Behind the lens of a drone's camera head, a rear shell, 50,000 a year, carries the servo that tilts the head about its own output shaft. Measured from the seam, which holds the tilt axis (x) and has an outline of 29.2 x 21 mm with 4 mm corners, the servo reaches 10.3 mm back, fills x -12.6 to 0 and is 6.2 mm wide; it gives up to 20 mN m, and all of that must pass into the shell. The front half has bosses of 3.2 mm with 1.1 mm holes at (-2.2, ±6.3), the yoke's bores are 6.5 mm wide with cheeks from x ±15, and the yoke's bridge leaves a free radius of 14.5 mm round the axis.

A plain box deep enough for the servo would not turn: 12.2 mm deep and 10.5 mm high to each side, its corner would swing at 16.1 mm. So the shell narrows toward the back, to 4.8 mm half height at full depth, and its largest radius becomes 13.1 mm.

It is moulded in ABS with 1 mm walls, drawn straight off the core from the seam. Two ribs stand up to 0.12 mm clear of the servo's flanks, a gap for glue, and a third rib closes the pocket at its end. Glued there, the servo passes its torque into the shell over 10 mm of rib length.

The screws enter from the back through tubes of 4.7 mm, with their heads sunk to 1.2 mm from the seam; 1.4 x 5 screws then reach 3.8 mm into the front half. Half-trunnions of 6.3 mm with a 4.2 mm bore complete those of the front. Three low pads stand on the upper side.

The part in build123d (millimetres):

```python
"""Camera back. The head's back half, rising along +z from the seam."""

import math
from build123d import *

WALL, THIN = 1.2, 1.0  # plastic under the screws' heads; the shell's wall
DRAFT, BOSS_DRAFT = 1.0, 0.6
SMALL = (1.4, 1.1, 1.6, 2.9, 3.2, 4.7)
HEAD_FRONT = [(0, 14.6, 10.5, 4), (7, 14.3, 10.2, 4), (9.5, 12.4, 9.6, 4.6)]  # depth, half width, half height, corner radius
HEAD_BACK = [(0, 14.6, 10.5, 4), (6, 14.4, 10, 4), (10.2, 14.2, 7.2, 3.5), (12.2, 13.7, 4.8, 3)]
HEAD_PADS = (3, 6.4, 5.6, 0.5)  # on the head's top: count, pitch, width, height
TRUNNION, HEAD_SCREW = (6.3, 4.2, 16.2), (-2.2, 6.3)  # outside, bore, end
SERVO = (12.6, 6.2, 13.4)


def lean(height, draft=DRAFT):
    return abs(height) * math.tan(math.radians(draft))


def outline(corners, z=0.0, inset=0.0):
    """A closed wire at height z through corners (x, y) or (x, y, radius), drawn in by inset."""
    points = [Vector(c[0], c[1], z) for c in corners]
    pairs = list(zip(points, points[1:] + points[:1]))
    ways = [(b - a).normalized() for a, b in pairs]
    hand = math.copysign(1, sum(a.cross(b).Z for a, b in pairs))
    ends = []
    for corner, point, before, after in zip(corners, points, ways[-1:] + ways, ways):
        turn = math.atan2(before.cross(after).Z, before.dot(after))
        point = point + Vector(0, 0, hand).cross(before + after) * (inset / (1 + before.dot(after)))
        radius = max(corner[2] - inset * math.copysign(1, turn * hand), 0.3) if len(corner) > 2 and corner[2] else 0
        reach = radius * math.tan(abs(turn) / 2)
        ends.append((point - before * reach, before, point + after * reach))
    edges = []
    for (start, way, end), following in zip(ends, ends[1:] + ends[:1]):
        if (end - start).length > 1e-6:
            edges.append(Edge.make_tangent_arc(start, way, end))
        edges.append(Edge.make_line(end, following[0]))
    return Wire(edges)


def prism(corners, z0, z1, draft=0.0, inset=0.0):
    """An outline at z0, carried up or down to z1 and narrowing by the draft."""
    if not draft:
        return Solid.extrude(Face(outline(corners, z0, inset)), (0, 0, z1 - z0))
    return Solid.make_loft([outline(corners, z0, inset), outline(corners, z1, inset + lean(z1 - z0, draft))], ruled=True)


def rectangle(x0, x1, y0, y1, radius=0):
    return [(x0, y0, radius), (x1, y0, radius), (x1, y1, radius), (x0, y1, radius)]


def slab(x0, x1, y0, y1, z0, z1, draft=0.0, radius=0):
    return prism(rectangle(x0, x1, y0, y1, radius), z0, z1, draft)


def peg(x, y, z0, z1, d, draft=0.0):
    """A round boss or core pin of diameter d at z0, narrowing toward z1."""
    plane = Plane((x, y, z0), z_dir=(0, 0, z1 - z0))
    if not draft:
        return Solid.make_cylinder(d / 2, abs(z1 - z0), plane)
    return Solid.make_cone(d / 2, d / 2 - lean(z1 - z0, draft), abs(z1 - z0), plane)


def boss(x, y, tip, root, d):
    """A post of diameter d at its tip, thickening toward its root."""
    return peg(x, y, tip, root, d, -BOSS_DRAFT)


def rib(x0, x1, y0, y1, tip, root, radius=0):
    """A rib of this outline at its tip, thickening toward its root."""
    return slab(x0, x1, y0, y1, tip, root, -BOSS_DRAFT, radius)


def rod(x0, x1, y, z, d):
    """A cylinder along x."""
    return Solid.make_cylinder(d / 2, x1 - x0, Plane((x0, y, z), x_dir=(0, 1, 0), z_dir=(1, 0, 0)))


def turned(profile, axis=Axis.Z):
    """A solid of revolution: (radius, z) about Z, or (x, radius) about X."""
    return Solid.revolve(Plane.XZ * Face(outline(profile)), 360, axis)


def above(z):
    return slab(-200, 200, -200, 200, z, z + 200)


def mirrored(*shapes):
    """These shapes on the left and on the right."""
    return [twin for shape in shapes for twin in (shape, shape.mirror(Plane.YZ))]


def head_room(x, y, top, screw, depth):
    """Counterbore and clearance hole for a screw that goes up through a post with its top at this height."""
    r, seat = screw[3] / 2, top - WALL
    return Pos(x, y) * turned([(0, top + 0.02), (screw[2] / 2, top + 0.02), (screw[2] / 2, seat), (r, seat), (r + lean(depth, BOSS_DRAFT), seat - depth), (0, seat - depth)])


def head_form(rows, wall=0.0, face=1.0):
    """Half of the camera head, rising along z from its parting face; the end face is this many walls thick."""
    sunk = [0.5, *[0.4] * (len(rows) - 2), face]
    return Solid.make_loft([outline(rectangle(-x, x, -y, y, r), depth - wall * k, wall * (0.6 if k == face else 1)) for k, (depth, x, y, r) in zip(sunk, rows)], ruled=True)


def trunnions():
    outside, _, end = TRUNNION
    return mirrored(rod(HEAD_FRONT[0][1] - THIN / 2, end, 0, 0, outside) & above(0))


def head_screws():
    return [(HEAD_SCREW[0], s * HEAD_SCREW[1]) for s in (1, -1)]


half, top, (count, pitch, width, height) = SERVO[1] / 2, -HEAD_BACK[0][2], HEAD_PADS
with BuildPart() as shell:
    add([head_form(HEAD_BACK), *trunnions()])
    with GridLocations(pitch, 0, count, 1):
        add(slab(-width / 2, width / 2, top - height, top + 0.8, 0, 4.5, 4))
    add([head_form(HEAD_BACK, THIN), rod(-20, 20, 0, 0, TRUNNION[1])], mode=Mode.SUBTRACT)
    pocket = [rib(-11, -1, s * (half + 0.12), s * (half + 1.12), 1, 13) for s in (1, -1)] + [rib(0.15, 1.15, -2, 2, 4, 13)]  # the servo is glued between these
    add([shape & head_form(HEAD_BACK, THIN / 2) for shape in (*pocket, *(boss(x, y, 0, 13, SMALL[5]) for x, y in head_screws()))])
    add([head_room(x, y, 0, SMALL, 12).mirror(Plane.XY) for x, y in head_screws()], mode=Mode.SUBTRACT)

result = shell.part
```
